Please design the sheet for one tooth of a twelve-tooth stator, with its share of the yoke. Each tooth is stacked and wound alone; then twelve close into a ring. All sizes are from the motor axis.

The ring is 37.05 in diameter and is squeezed by a housing bored 37.00. The rotor is 23.3 in diameter and needs a 0.35 gap. Its eight poles put up to 0.83 T, on average, over a tooth's 30-degree share of the bore, at up to 300 Hz. Each tooth carries 98 turns of wire, 0.266 over its enamel, with 0.125 film against the iron and two layers of film toward the next coil. The turns may fill three quarters of their room. A 2 mm pin in the housing reaches in to 18.0 at the middle of one tooth and stops the ring from turning. We need 28.8 million a year.

Almost 29 million pieces a year mean a progressive die, and 300 Hz asks for thin electrical steel: M400-50A, 0.5 thick.

The tooth's width trades iron against copper. At 2.8 mm, 0.83 T over a pitch of 6.28 mm becomes about 1.85 T, near saturation. It leaves about 7.5 mm² for wire on each side, of which 98 turns fill 5.4, or 73%. The tooth's peak flux splits evenly both ways in the yoke, but a moment later, with eight poles on twelve teeth, one side carries 58% of that peak. At the tooth's 1.85 T that needs 1.62 mm. The yoke has 1.4 under the notch, where less passes, but only 1.44 at the joints, which would reach about 2.1 T and saturate. That neck is about 1.5 mm long, half of it on each side of a joint. Moving the whole yoke face in would bring the wire's fill to 77%, over the limit, but only the neck must change: over its last 0.8 mm before each joint the face has to slope inward, by 0.18 at the joint. That gives the 1.62 and takes less than 0.1 mm² from the wire's room, so the fill stays within 74%. As drawn, the neck costs some flux; a ring of wire-cut sheets should show how much before the die is made.

The tip is 5.1 wide, which leaves about 1.3 mm between the rounded corners of neighbours at the bore. A tongue 0.3 high on one side lies in a groove of the next tooth, so the ring lines up as it closes. Every sheet has the 2.1 mm notch in its back, though only one tooth uses it; that keeps a single outline. Corners on the tooth have a 0.25 radius for the punch.

The model, in CadQuery:

```python
"""Stator lamination. One tooth with its share of the yoke; a tongue on one side lies in the next one's groove."""

from math import cos, degrees, radians, sin
import cadquery as cq

STATOR_BORE = 37
TEETH = 12
SHEET_T = 0.5
SLOT_ANGLE = 180 / TEETH
SHRINK = 0.05  # the frame goes on hot, closes the twelve joints, and still grips at 100 C
STATOR_D, STATOR_ID = STATOR_BORE + SHRINK, 24
TOOTH_W, TIP_W, TIP_BACK, YOKE_FACE, TONGUE_H, PUNCH_R = 2.8, 5.1, 12.7, 16.5, 0.3, 0.25
BACK_NOTCH_W = 2.1
BACK_NOTCH_X = 17.9


def polar(diameter, angle):
    return (diameter / 2 * cos(radians(angle)), diameter / 2 * sin(radians(angle)))


yoke_d = 2 * YOKE_FACE / cos(radians(SLOT_ANGLE))
joint_d = (STATOR_D + yoke_d) / 2
tongue = degrees(2 * TONGUE_H / joint_d)
tip_x = (STATOR_ID**2 - TIP_W**2) ** 0.5 / 2

tooth = (
    cq.Workplane("XY")
    .moveTo(*polar(STATOR_D, -SLOT_ANGLE))
    .threePointArc((STATOR_D / 2, 0), polar(STATOR_D, SLOT_ANGLE))
    .threePointArc(polar(joint_d, SLOT_ANGLE + tongue), polar(yoke_d, SLOT_ANGLE))
    .lineTo(YOKE_FACE, TOOTH_W / 2)
    .lineTo(TIP_BACK, TOOTH_W / 2)
    .lineTo(TIP_BACK, TIP_W / 2)
    .lineTo(tip_x, TIP_W / 2)
    .threePointArc((STATOR_ID / 2, 0), (tip_x, -TIP_W / 2))
    .lineTo(TIP_BACK, -TIP_W / 2)
    .lineTo(TIP_BACK, -TOOTH_W / 2)
    .lineTo(YOKE_FACE, -TOOTH_W / 2)
    .lineTo(*polar(yoke_d, -SLOT_ANGLE))
    .threePointArc(polar(joint_d, -SLOT_ANGLE + tongue), polar(STATOR_D, -SLOT_ANGLE))
    .close()
    .extrude(SHEET_T)
    .edges("|Z")
    .filter(lambda e: abs(e.Center().y) < TIP_W / 2 + 0.1)
    .fillet(PUNCH_R)
)

back_notch = (
    cq.Workplane("XY")
    .center(BACK_NOTCH_X + BACK_NOTCH_W / 2, 0)
    .rect(BACK_NOTCH_W, BACK_NOTCH_W)
    .extrude(SHEET_T)
    .edges("|Z")
    .fillet(PUNCH_R)
)

result = tooth.cut(back_notch)
```
